This part carries four dispensing heads on a vertical lift carriage. Datum is its middle; x to the right, y up.

- Carriage, behind: M6 threads at (±77, 8) and (±77, -60), 5 mm dowels at (±77, -26). Its edges are at x = ±85.
- Heads, in front, at x = ±180 and ±540. Each slide takes two M6 screws from behind, at y = 21 and -111. Each stop block takes two from the front, 25 mm either side, at y = 47.
- Wiring duct in front along y = 80, M4 at x = ±150 and ±450; its leads come from behind at x = -240.
- Behind: M4 for a field block at (-453, 30) and (-267, 30), and for a tube coupler at (-418, 98) and (-302, 98).

Each head weighs 6.3 kg with its hoses and is accelerated at up to 5.4 m/s² fore and aft, in a quick stop. The frame leaves 1,230 mm of width. Ten a year.

All the interfaces lie in two parallel planes, so one flat plate serves: 6061, 1,200 x 250 mm, milled and drilled in one clamping. The slides' clearance holes leave 0.3 mm each way to set the heads' pitch.

Fore-and-aft acceleration sets the thickness. An outer head pushes with 6.3 x 5.4 = 34 N, 455 mm beyond the carriage. At 15.88 mm, and taking the section at the windows all along, the plate bends 34 x 455³ / (3 x 69,000 x 56,700) = 0.27 mm. A 12.7 mm plate would bend twice as far.

Four windows of 76 x 80 mm between the heads take out 1 kg that the lift would otherwise carry. They leave 170 mm of height.

Two reamed 5 mm holes place the plate on the carriage. Slides and carriage get 6.6 mm clearance holes; stop blocks, duct and electrical units screw into threads in the plate. A 56 x 20 mm slot at x = -240 passes the leads.

The part in CadQuery (millimetres):

```python
"""Head plate."""

import cadquery as cq


def both(a):
    return (-a, a)


def grid(us, vs):
    return [(u, v) for u in us for v in vs]


def row(count, pitch):
    return [(k - (count - 1) / 2) * pitch for k in range(count)]


T16 = 15.88
CLEAR = {6: 6.6}
STATION_PITCH = 360  # from head to head
STATIONS = row(4, STATION_PITCH)
DEVICES = {"Field block": (60, 170, 24), "Tube coupler": (32, 100, 24)}
LIFT_WIDTH = 170
LIFT_AT = -80
SCREW_BLOCKS = both(34)
EAR = 16
LIFT_Z = 1419
HEAD_PLATE, HEAD_PLATE_Z = (1200, 250), 1365
HEAD_WINDOWS = grid((-428, -300, 300, 428), [-60])
DUCT_Y, DUCT_SCREWS, DUCT_SLOT, DUCT_SLOT_X = 80, row(4, 300), (56, 20), -240
HEAD_UNITS = {"Field block": (-360, 30), "Tube coupler": (-360, 98)}  # behind the plate
SLIDE_Y = -45
SLIDE_SCREWS = both(66)
STOP_BLOCK_Y = 47
STOP_BLOCK_SCREWS = both(25)


def shifted(points, du=0, dv=0):
    return [(u + du, v + dv) for u, v in points]


def around(centres, pattern):
    return [point for centre in centres for point in shifted(pattern, *centre)]


def ear_bolts(width):
    return grid(both((width - EAR) / 2), SCREW_BLOCKS)


def ear_dowels(width):
    return grid(both((width - EAR) / 2), [0])


def device_screws(name):
    return grid(both(DEVICES[name][1] / 2 + 8), [0])


HEAD_CARRIAGE_Y = LIFT_Z + LIFT_AT - HEAD_PLATE_Z

stations = grid(STATIONS, [0])
carriage_bolts = shifted(ear_bolts(LIFT_WIDTH), 0, HEAD_CARRIAGE_Y)
slide_bolts = around(stations, shifted(grid([0], SLIDE_SCREWS), 0, SLIDE_Y))
unit_screws = [p for name, at in HEAD_UNITS.items() for p in shifted(device_screws(name), *at)]

windows = (
    cq.Workplane("XY")
    .pushPoints(HEAD_WINDOWS)
    .rect(76, 80)
    .extrude(T16)
    .edges("|Z")
    .fillet(8)
)

# Holes along z through everything; at a thread's own diameter they are tapped.
head = (
    cq.Workplane("XY")
    .rect(*HEAD_PLATE)
    .extrude(T16)
    .edges("|Z")
    .fillet(5)
    .cut(windows)
    .faces(">Z")
    .workplane(origin=(0, 0, 0))
    .pushPoints([(DUCT_SLOT_X, DUCT_Y)])
    .slot2D(*DUCT_SLOT)
    .cutThruAll()  # under the duct
    .pushPoints(carriage_bolts + slide_bolts)
    .hole(CLEAR[6])
    .pushPoints(shifted(ear_dowels(LIFT_WIDTH), 0, HEAD_CARRIAGE_Y))
    .hole(5)  # reamed H7
    .pushPoints(around(stations, grid(STOP_BLOCK_SCREWS, [STOP_BLOCK_Y])))
    .hole(6)
    .pushPoints(grid(DUCT_SCREWS, [DUCT_Y]) + unit_screws)
    .hole(4)
)

result = head
```
